- Spaces and ties the two deck plates of a drone's frame.
- The decks are 2 mm thick, with inner faces 52 mm apart and a 4.5 mm hole at each post, in line.
- An M4 × 10 screw comes through each deck from outside.
- Worst load: four of the posts stand under the liquid tank and pass its weight down to the legs. In a hard landing the front two take 190 N each in compression.
- At the tightest spot the surface of a lead is 4.8 mm from the post's axis.
- Damp, with pesticide mist.
- 3,000 a year, all alike.

Length is settled by the decks: 52 mm. The diameter is mine to choose, below the 9.6 mm at which the post would touch the nearest lead. At 8 mm an M4 thread leaves a 2 mm wall and the post clears that lead by 0.8 mm.

Strength is no issue: 190 N on 37.7 mm² is 5 MPa. The end face matters more, since it bears on a deck with a 4.5 mm hole. With 0.4 mm chamfers, 25 mm² remain, so 8 MPa.

Each screw reaches 8 mm into the post. The thread is 10 mm deep over a longer tap drill, so the screw clamps before it bottoms. The post is turned from aluminium bar, and both ends are the same, so it can't go in the wrong way round.

The part in CadQuery (millimetres):

```python
"""Deck post."""

import cadquery as cq

PITCH = {3: 0.5, 4: 0.7, 5: 0.8, 6: 1, 8: 1.25}  # ISO metric coarse
DECK_GAP = 52
POST_D, POST_THREAD = 8, 10


def tapped(body, end, d, depth):
    """Blind threads, over a tap drill that goes three pitches deeper."""
    return (
        body.faces(end)
        .workplane(origin=(0, 0, 0))
        .hole(d, depth)
        .faces(end)
        .workplane(origin=(0, 0, 0))
        .hole(d - PITCH[d], depth + 3 * PITCH[d])
    )


length = DECK_GAP

rod = cq.Workplane("XY").circle(POST_D / 2).extrude(length).edges("%CIRCLE").chamfer(0.4)
for end in (">Z", "<Z"):
    rod = tapped(rod, end, 4, POST_THREAD)

result = rod
```
